The tub, frame of a pool cleaner, floods and lies in shade. Datum: centre, pool floor; x across, y along, z up, mm.

- Motor box, 325 x 81, stands at z 21; screws from below at (±70, ±28).
- Intake plate, 376 x 232, under z 18; screws at (0, ±51), (±174, ±92); ducts 300 x 52 at y ±86.
- Rim screwed at z 152: (±45, ±174), (±140, ±182); +y ones carry 250 N from its handle. Under that, two pads, 32 wide, hang to z 169.5 at x ±71.5, over the tub's rear wall; slots inside the tub's walls let out the air under the rim's skirt.
- Each side: cover spigots, 17 across, at y ±99, z 35, to x 207; the cover holds the rollers' axles, 900 N on one if dropped; cams, bore 10.25, at y ±42.2, z 50.75; drive hub, 20, at z 60; track at x 200–213, teeth to z 16.9.
- Rollers: radius 53 at y ±188, z 53.
- Rear basket's underside: z 116 at y 114.5, rising outward 20 degrees.
- Cable sleeve, 17, laid in from above at x 202, z 141; its clamp, 38 wide, bears on the wall's inside; pull 250 N. The rim holds that wall's top from outside.
- 12,000 a year.

The tub joins a low motor box to a rim that passes over the rollers. That gives a deep well between the rollers and a tray above them at z 110, 4 mm clear. It is moulded in ABS with 3 mm walls; shade makes a costlier weatherproof plastic needless. A slide on each side forms what points outward: piers, cam posts, hub hole and a skid at z 17.3, just above the track's teeth.

The piers take the cover's spigots in sockets of 17.35 mm. An axle lies 89 mm beyond the nearer pier, so a drop puts 900 x 287 / 198 = 1300 N on that one; the drop is to be tested. The two stand 198 mm apart, and shrinkage varies, so one is round and places the cover while the other is slotted 0.8 mm each way.

The rim's 250 N would bend the flat tray. A rib runs through each rear boss from the well to the rear wall, stays 1 mm under the basket, and rises to the boss in gussets. Two more ribs beside the cable's notch stiffen that wall against the clamp.

CAD program (build123d, mm):

```python
"""Chassis tub."""

import math
from build123d import *

WALL = 3
DRAFT = 1
CORNER_R, ROOT_R = WALL / 2, 0.8  # inside corners between walls, and at the roots of ribs and bosses
LID = (189, 198, 50, 6.5, 12)
DOME_R, DOME_TOP = 1020, 205  # lid and rim lie on one sphere
RIM_SCREWS = [(sx * x, sy * y) for x, y in ((45, 174), (140, 182)) for sx in (1, -1) for sy in (1, -1)]
RIM_SEAT_Z = 152
ARM_X = (58, 85)
ARM_Y = (193, 223)
ARM_Z = 173
TRACK_X = (200, 213)
DRIVE_Z = 60
GUIDE_Y = 43.5
GUIDE_Z = 50
CAM_THROW = 1.5
CAM_ANGLE = -30
CAM_X = (197.3, 199.3, 215.2, 222.5)
CAM_R = 12.5
POST_D, POST_END = 10, 216
PIERS, PIER_D, PIER_END = [(s * 99, 35) for s in (1, -1)], 22.5, 214.5  # they take the covers' spigots, and with them the axles' load
SPIGOT_D, SPIGOT_X = 17, 207
PIER_SLOT = 0.8  # one pier of each side places the cover; the other, and the cover's hole for its screw, are slotted by this each way
SKID_Y, SKID_Z = 106, (17.3, 19.8)  # the track's lower run bears on it over a crest
TUB_OUT, TRAY_Z, TRAY_CHAMFER = 22, 110, 12
WELL, FLOOR_Z, GATE_PAD = (195, 122, 14), 18, 9  # the pad under the floor centres the intake plate
GATE_POCKET = 0.8  # over the pad, for the stub of the motor box's sprue
PLATE, PLATE_SCREWS = (188, 116, 14), [(0, 51), (0, -51), (174, 92), (-174, 92), (174, -92), (-174, -92)]
OPENING, OPENING_Y = (150, 26, 8), 86
WEEPS = [(s * 120, -197) for s in (1, -1)]
TIE, TIE_TOP, TIE_GAP = (1.1, 50, 0.6), 137, 1  # ribs across the rear tray, through the bosses under the handle, and their gap to the basket
TIE_GUSSET, TIE_GUSSET_TOP = (32, 4), 147  # how far their gussets reach from a boss's axis, on the tray and at the top
REAR_BOSSES = [(x, y) for x, y in RIM_SCREWS if y > 0]
CABLE_Z = 141
SLEEVE_D = 17
SLEEVE_WALL = (200.5, 203.7)  # where the sleeve passes the tub's wall
STAY, STAY_AT, STAY_Z, STAY_SLOPE = (13, 2, 1.9), (192, 20.6), (156, 179), 40  # a rib of the tub on each side of the clamp, with a sloping top
BOX = (162.5, 40.5, 12)
BOX_FEET = [(sx * 70, sy * 28) for sx in (1, -1) for sy in (1, -1)]
HUB_D = 20
BASKET_Y = (62.5, 114.5, 148)  # inner wall, lower and upper outer wall
BASKET_SHELF = 116
BASKET_SLOPE = 20
PILOT_42 = 3.6
CLEAR_42 = 4.6
LOW = (Align.CENTER, Align.CENTER, Align.MIN)
SUB, CUT = Mode.SUBTRACT, Mode.INTERSECT


def tan(degrees):
    return math.tan(math.radians(degrees))


def polar(r, degrees):
    return r * math.cos(math.radians(degrees)), r * math.sin(math.radians(degrees))


def cushion(outline, out=0.0):
    """A square with round corners and hollow sides, grown by out."""
    hx, hy, r, side, end = outline
    corner = Vector(hx - r, hy - r)
    reach_x, reach_y = ((span**2 + sag**2) / (2 * sag) - r for span, sag in ((corner.Y, side), (corner.X, end)))
    to_side = (Vector(hx - side + reach_x, 0) - corner).normalized()
    to_end = (Vector(0, hy - end + reach_y) - corner).normalized()
    quarter = [corner + way * (r + out) for way in (to_side, Vector(1, 1).normalized(), to_end)]
    a, b, c = ([(sx * p.X, sy * p.Y) for sx, sy in ((1, 1), (-1, 1), (-1, -1), (1, -1))] for p in quarter)
    with BuildSketch(mode=Mode.PRIVATE) as sketch:
        with BuildLine():
            for k in range(4):
                ThreePointArc(a[k], b[k], c[k])
            ThreePointArc(c[0], (0, hy - end + out), c[1])
            ThreePointArc(a[1], (-hx + side - out, 0), a[2])
            ThreePointArc(c[2], (0, -hy + end - out), c[3])
            ThreePointArc(a[3], (hx - side + out, 0), a[0])
        make_face()
    return sketch.face()


def oblong(size, out=0.0):
    """A rectangle (half width, half length, corner radius), grown by out."""
    with BuildSketch(mode=Mode.PRIVATE) as sketch:
        RectangleRounded(2 * (size[0] + out), 2 * (size[1] + out), max(size[2] + out, 0.6))
    return sketch.face()


def disc(d, out=0.0):
    with BuildSketch(mode=Mode.PRIVATE) as sketch:
        Circle(d / 2 + out)
    return sketch.face()


def slotted(d, out=0.0):
    """A circle that is drawn out along x by the piers' slot, grown by out."""
    with BuildSketch(mode=Mode.PRIVATE) as sketch:
        SlotCenterToCenter(2 * PIER_SLOT, d + 2 * out)
    return sketch.face()


def drafted(shape, size, z0, z1, out=0.0, draft=DRAFT, at=(0, 0), plane=Plane.XY):
    """A prism of that outline at z0, which narrows toward z1 by the draft (widens, if that is negative)."""
    base = shape(size, out)
    if base.edges().filter_by(GeomType.ELLIPSE):
        prism = Solid.make_loft([Pos(0, 0, z0) * base.outer_wire(), Pos(0, 0, z1) * shape(size, out - abs(z1 - z0) * tan(draft)).outer_wire()], ruled=True)
    else:
        prism = Solid.extrude(Pos(0, 0, z0) * base, (0, 0, z1 - z0))
        if draft:
            sides = [f for f in prism.faces() if abs(f.normal_at().Z) < 0.5]
            prism = prism.draft(sides, Plane((0, 0, z0), z_dir=(0, 0, z1 - z0)), draft)
    return Location(plane) * Pos(*at) * prism


def peg(d, z0, z1, draft=DRAFT, mode=Mode.ADD):
    """A boss or a cored hole at each current location: d across at z0, narrowing toward z1."""
    with Locations(Location((0, 0, z0), (0 if z1 > z0 else 180, 0, 0))):
        if draft:
            Cone(d / 2, d / 2 - abs(z1 - z0) * tan(draft), abs(z1 - z0), align=LOW, mode=mode)
        else:
            Cylinder(d / 2, abs(z1 - z0), align=LOW, mode=mode)


def pilot(z0, z1):
    """A cored hole for a 4.2 tapping screw at each current location."""
    peg(PILOT_42, z0, z1, 0.55, SUB)


def inside_corners(shape, sense=1):
    """The edges where two faces of a moulding meet in a notch; with sense -1, the edges of a core that leave one."""
    normals = {}
    for face in shape.faces():
        for edge in face.edges():
            normals.setdefault(edge, []).append(face.normal_at(edge @ 0.5))
    return ShapeList(edge for edge, pair in normals.items() if sense * pair[0].cross(pair[-1]).dot(edge % 0.5) < -0.5)


def at_level(edges, z):
    return edges.filter_by(Plane.XY).filter_by_position(Axis.Z, z - 0.01, z + 0.01)


def dome(up=0.0, r=DOME_R, top=DOME_TOP):
    """The ball whose cap is the top of the shell, grown by up."""
    return Location((0, 0, top - r), (0, 90, 0)) * Solid.make_sphere(r + up)


ARM_FOOT = ((ARM_X[1] - ARM_X[0]) / 2, (ARM_Y[1] - ARM_Y[0]) / 2, 1)
ARM_AT = [(s * sum(ARM_X) / 2, sum(ARM_Y) / 2) for s in (1, -1)]
CAM_SHIFT = polar(CAM_THROW, CAM_ANGLE)
GUIDE_POSTS = [(s * (GUIDE_Y - CAM_SHIFT[0]), GUIDE_Z - CAM_SHIFT[1]) for s in (1, -1)]


def tub_body(inset):
    """The tub's outside, or with inset its room: a tray over the rollers and a well between them."""
    out, knee = TUB_OUT - 1.3 - inset, TRAY_Z + TRAY_CHAMFER + 0.4 * inset
    with BuildPart(mode=Mode.PRIVATE) as part:
        add([drafted(cushion, LID, knee, 195 + inset, out, draft=-DRAFT), drafted(cushion, LID, knee, TRAY_Z + inset, out, draft=45)])
        if inset:
            fillet(at_level(part.edges(), knee), WALL)
            fillet(at_level(part.edges(), TRAY_Z + inset), CORNER_R)
        well = drafted(oblong, WELL, FLOOR_Z + inset, 130, -inset, draft=-0.8)
        add(well.fillet(6 - inset, well.faces().sort_by(Axis.Z)[0].edges()))
        fillet(inside_corners(part), CORNER_R + inset)
    return part.solid()


def tub_notches():
    # Two take the pads under the handle, and so clock the rim; the others pass the skirt's air to the rim's slots
    pads = [drafted(oblong, (ARM_FOOT[0] + 3.4, 12, 1), ARM_Z - 3.8, 200, draft=-4, at=at) for at in ARM_AT]
    return pads + [drafted(oblong, (4, 4, 1), 176, 200, draft=-4, at=(s * x, s * y)) for x, y in ((SLEEVE_WALL[1] - 1, STAY_AT[1] + 11), (0, LID[1] - LID[4] + TUB_OUT - 2)) for s in (1, -1)]


def tie(x, y, out=0.0):
    """A rib from the well to the rear wall, grown by out. It passes under the basket, and rises to that boss in two gussets."""
    low, high = (drafted(oblong, TIE, TRAY_Z, top + out, out, 0.6, at=(x, WELL[1] + TIE[1])) for top in (TIE_TOP, TIE_GUSSET_TOP))
    gussets = high & Solid.make_cone(*(r + out for r in TIE_GUSSET), TIE_GUSSET_TOP + out - TRAY_Z, Plane((x, y, TRAY_Z)))
    return low.split(basket_shelf(out - TIE_GAP), Keep.BOTTOM).fuse(gussets)


def tub_ribs():
    # The ties carry the handle's pull to the well and the rear wall, the stays the cable's pull to the floor and the rim
    x, y = STAY_AT
    slope, within = drafted(oblong, (x - STAY[0] + 1, 2 * y, 1), *STAY_Z, draft=-STAY_SLOPE), tub_body(WALL / 2)
    stays = [drafted(oblong, STAY, FLOOR_Z + WALL - 1, STAY_Z[1], draft=0.52, at=(x, s * y)) - slope for s in (1, -1)]
    return [rib & within for rib in stays + [tie(*at) for at in REAR_BOSSES]]


def basket_shelf(up):
    """The slope of the rear basket's underside over the tray, raised by up."""
    return Plane((0, BASKET_Y[1], BASKET_SHELF), z_dir=(0, -tan(BASKET_SLOPE), 1)).offset(up)


floor, room, ribs = FLOOR_Z + WALL, tub_body(WALL), tub_ribs()
with BuildPart() as part:
    add(tub_body(0))
    add(room, mode=SUB)
    add(dome(-WALL), mode=CUT)
    add(tub_notches(), mode=SUB)
    # the floor: two openings, a fence round the motor box, bosses for the intake plate
    with Locations((0, OPENING_Y), (0, -OPENING_Y)):
        add(drafted(oblong, OPENING, FLOOR_Z, floor, draft=0).fuse(drafted(oblong, OPENING, FLOOR_Z, FLOOR_Z + 0.5, 0.5, 45)), mode=SUB)
    add(drafted(oblong, BOX, floor, floor + 5, 2.5) - drafted(oblong, BOX, floor, floor + 5, 0.3, draft=-4))
    peg(GATE_PAD, FLOOR_Z, SKID_Z[0])
    peg(GATE_PAD, floor, floor - GATE_POCKET, 45, SUB)
    with Locations(*BOX_FEET):
        peg(CLEAR_42, FLOOR_Z, floor, 0, SUB)
    with Locations(*PLATE_SCREWS):
        peg(8.8, floor, floor + 12)
        pilot(FLOOR_Z, floor + 12)
    with Locations(*RIM_SCREWS):
        peg(9.4, TRAY_Z + WALL, RIM_SEAT_Z, 0.7)
    with Locations(*WEEPS):  # the lowest place when it hangs from its handle
        peg(6, TRAY_Z, TRAY_Z + WALL, 0, SUB)
    # each side: piers for the cover, posts and ribs for the cams, a skid, and a hole for the pulley's hub
    wall, turns = WELL[0] - 1, (Rot(0, 0, 0), Rot(0, 0, 180))
    sides = [turn * Location(Plane.YZ) for turn in turns]
    piers = [(side * Pos(*at), outline) for side in sides for at, outline in zip(PIERS, (disc, slotted))]
    posts = [side * Pos(*at) for side in sides for at in GUIDE_POSTS]
    add([place * drafted(outline, PIER_D, wall, PIER_END, draft=0.6) for place, outline in piers])
    add([turn * drafted(oblong, (5, 1.1, 0.6), floor - 1, DRIVE_Z, draft=0.6, at=(wall - 5, y + dy)) for turn in turns for y, _ in PIERS for dy in (-7, 7)])
    with Locations(*posts):
        peg(POST_D + 3, wall, CAM_X[0] - 0.3)
        peg(POST_D, CAM_X[0] - 0.3, POST_END, 0.6)
    fillet(inside_corners(part).filter_by_position(Axis.Z, floor - 0.1, TRAY_Z + WALL + 0.1), ROOT_R)
    add([side * drafted(oblong, (SKID_Y, (SKID_Z[1] - SKID_Z[0]) / 2, 1.1), PLATE[0] + 0.5, TRACK_X[1], draft=0.55, at=(0, sum(SKID_Z) / 2)) for side in sides])
    webs = [sides[0] * drafted(oblong, (1.1, (z - SKID_Z[1]) / 2, 0.6), wall - 3, TRACK_X[1] - 1, draft=0.6, at=(y, (z + SKID_Z[1]) / 2 - 1)) - room for y, z in PIERS]
    add([turn * web for turn in turns for web in webs])
    add([place * drafted(outline, SPIGOT_D + 0.35, PIER_END, WELL[0] + 0.5, draft=0.6).fuse(drafted(outline, SPIGOT_D + 1.6, PIER_END, PIER_END - 0.7, draft=45)) for place, outline in piers], mode=SUB)
    with Locations(*[place for place, _ in piers]):
        peg(8.8, wall, SPIGOT_X)
        fillet(inside_corners(part).filter_by(Plane.YZ).filter_by(lambda edge: abs(abs(edge.center().X) - WELL[0] - 0.5) < 0.01), ROOT_R)  # the sockets' floors
        pilot(SPIGOT_X, WELL[0] + 0.5)
    with Locations(*posts):
        pilot(POST_END, WELL[0] + 1)
        add(drafted(oblong, (0.65, 2, 0.6), wall, CAM_X[0] + 1, draft=0.55, at=(0, -CAM_R - 0.7)))
    with Locations(*[side * Pos(0, DRIVE_Z) for side in sides]):
        peg(HUB_D + 1.3, WELL[0] + 3, WELL[0] - 4, 0.6, SUB)
    fillet(inside_corners(part).filter_by(lambda edge: edge.length > SKID_Y and edge.center().Z > FLOOR_Z + 1), ROOT_R)  # the skids' roots
    add(ribs)
    fillet(inside_corners(part).filter_by(lambda edge: any(rib.distance_to(edge @ 0.5) < 0.01 for rib in ribs)), ROOT_R)
    with Locations(*RIM_SCREWS):
        pilot(RIM_SEAT_Z, TRAY_Z + WALL + 2)
    # the cable's sleeve is laid into an open notch
    with BuildSketch(Plane.YZ.offset(SLEEVE_WALL[0] - 3)):
        with Locations((0, CABLE_Z)):
            Circle(SLEEVE_D / 2)
            Trapezoid(SLEEVE_D + 2 * 50 * tan(DRAFT), 50, 90 + DRAFT, align=(Align.CENTER, Align.MIN))
    extrude(amount=10, mode=SUB)

result = part.part
```
